Under a chemical drum, the cabinet's sump needs a bottom that gathers leaked hydrofluoric, hydrochloric or concentrated sulphuric acid, ammonia solution or hydrogen peroxide, at up to 60 °C, along the back wall, where a sensor warns at about 0.2 L. Measured from the cabinet's centre line and the plant floor it stands on, polypropylene walls enclose 986 mm across and 636 mm front to back, with 26 mm radii at the front corners, and the back has a 30 mm drain hole 80 left and 28 high and the sensor 240 left and 19 high. Five upright ribs 12 mm thick, 160 apart about the centre line, run from the front to 30 mm short of the back with level lower edges 16 high, and the middle three bring down a drum's 3900 N over 1120 mm of their length; 40 floors are needed a year.

A gutter 30 mm wide runs along the back, with its bottom 13 mm above the plant floor, level with the drain hole's lower edge (28 - 15). The sensor's axis is 6 mm higher, which liquid reaches at 986 x 30 x 6 mm = 0.18 L.

The rest falls from 25 mm thick at the front to 19 mm beside the gutter, 1% over 606 mm, so each channel between the ribs empties backward.

Five grooves, 12.4 mm wide, hold the ribs in place for welding. Their bottoms are level at 16 mm, so they are 9 mm deep at the front and 3 mm at the gutter, and the ribs can be plain rectangles although the floor slopes.

The drum's load is pure compression: 3900 N / (1120 x 12 mm²) = 0.3 MPa, passed through 16 mm of solid plastic to the plant floor. Polypropylene carries that easily and welds to the walls. It stands the spills only for a while: concentrated sulphuric acid attacks it at 60 °C, so a leak must be drained and rinsed out at the first warning, and the gutter looked at whenever the drum is changed, as less than 0.18 L gives no warning. Slope, gutter and grooves are routed from 25 mm sheet, which needs no mould for 40 a year.

The model, in build123d:

```python
"""Sump floor."""

from build123d import *

WALL = 12
CORNER = 38  # outside radius of the cabinet's front corners
PLINTH = 64
GUTTER = 30  # each floor falls to a gutter along the back wall, with the drain and the leak sensor in it
SUMP_FALL = (25, 19, 13)
CAB_W = 1010
CAB_D = 660
CAB_IN = CAB_D - WALL
SUMP_PLAN = (WALL - CAB_W / 2, CAB_W / 2 - WALL, WALL, CAB_IN)
DADO, DADO_W = 3, WALL + 0.4  # the ribs stand in grooves of the sump's floor
RIB, RIB_PITCH = (WALL, CAB_IN - GUTTER, SUMP_FALL[1] - DADO, PLINTH), 160
RIB_X = [RIB_PITCH * k for k in range(-2, 3)]


def span(panel):
    return panel[1] - panel[0], panel[3] - panel[2]


def block(across, up, z0, z1, at=(0, 0), radius=0, mode=Mode.ADD):
    with BuildSketch(Pos(*at, z0)) as outline:
        RectangleRounded(across, up, radius) if radius else Rectangle(across, up)
    extrude(outline.sketch, amount=z1 - z0, mode=mode)


def falling_floor(plan, fall, rounded):
    """It stands on z = 0 and falls to its gutter. rounded: 0 for the front corners, -1 for the rear ones"""
    with BuildPart() as part:
        (across, deep), (front_t, back_t, gutter_t) = span(plan), fall
        with BuildSketch(Plane.YZ):
            Polygon((-deep / 2, 0), (deep / 2, 0), (deep / 2, gutter_t), (deep / 2 - GUTTER, gutter_t), (deep / 2 - GUTTER, back_t), (-deep / 2, front_t), align=None)
        extrude(amount=across / 2, both=True)
        uprights = part.edges().filter_by(Axis.Z).group_by(Axis.Y)
        fillet([edge for row in rounded for edge in uprights[row]], CORNER - WALL)
    return part.part


with BuildPart() as part:
    add(falling_floor(SUMP_PLAN, SUMP_FALL, (0,)))
    for x in RIB_X:
        block(DADO_W, CAB_D, RIB[2], SUMP_FALL[0], (x, 0), mode=Mode.SUBTRACT)

result = part.part
```
